To hold a hand-cranked rotary table still during a cut, this screw presses a loose plug, 4.1 mm across and 4 mm long, against the table's drum. It lies radially in an M5 tapped hole in the housing. Counted outward from the drum's surface, the plug ends at 4 mm and the housing at 12.3 mm. The table's turning rim reaches out to 12 mm, and its underside is only 5 mm above the screw's axis. The plug needs a push of 1.6 kN, from 1.6 N m on a common spanner, and half a turn back must free the table. The place is oily and wet with coolant. One is fitted per table, 1,000 a year.

The turning rim settles the length. A head 10 mm across flats reaches up to the level of the rim's underside, so it has to stay outside the rim. With 13 mm under the head and the plug at 4 mm, the head starts at 17 mm, 5 mm clear of the rim and 4.7 mm clear of the housing. That gap also lets the screw follow as the plug wears. About 8 mm of thread is engaged.

The screw is turned from hexagon bar in 42CrMo4 and zinc plated against coolant. Its weakest section is the thread relief, 3.9 mm across. The push on the plug does not pass through it, but the spanner's 1.6 N m does: 1,600 N mm / 11.5 mm³ is about 140 MPa in torsion, which this steel carries easily. The relief lets the thread be cut cleanly up to the head.

The head is 11.5 mm tall, so fingers can run the screw in before the spanner goes on, and its end is domed. Half a turn backs it off 0.4 mm.

The model, in OpenSCAD:

```openscad
// Lock screw.

$fn = 96;

PITCH = 0.8;  // of the M5 thread
DOME = 0.2;  // rise of a bolt's domed head, for each mm across its flats
LOCK_M = 5;
LOCK_AF = 10;
LOCK_HEAD = 11.5;
LOCK_L = 13;

// The outline of a thread with its relief, from the tip at -length up to a shoulder at 0.
function stud(m, length, p) = [
    [0, -length],
    [m / 2 - 0.7 * p, -length],
    [m / 2, -length + 0.7 * p],
    [m / 2, -2 * p],
    [m / 2 - 0.7 * p, -2 * p],
    [m / 2 - 0.7 * p, 0]
];

// From the tip to the foot of the dome.
function bolt_profile(m, length, flats, head) =
    let (corner = flats / 2 + 1.5)
    concat(
        stud(m, length, PITCH),
        [[flats / 2, 0], [corner, 0.8], [corner, head - DOME * flats]]
    );

// From the foot of the dome, left out, to its top on the axis.
function dome_arc(flats, head, steps = 24) =
    let (
        corner = flats / 2 + 1.5,
        rise = DOME * flats,
        r = (corner * corner + rise * rise) / (2 * rise),
        foot = asin(corner / r)
    )
    [for (i = [steps - 1 : -1 : 0])
        let (a = foot * i / steps)
        [r * sin(a), head - r + r * cos(a)]];

module bolt(m, length, flats, head) {
    intersection() {
        rotate_extrude()
            polygon(concat(
                bolt_profile(m, length, flats, head),
                dome_arc(flats, head)
            ));
        linear_extrude(2 * (length + head), center = true)
            circle(r = flats / 2 / cos(30), $fn = 6);
    }
}

bolt(LOCK_M, LOCK_L, LOCK_AF, LOCK_HEAD);
```
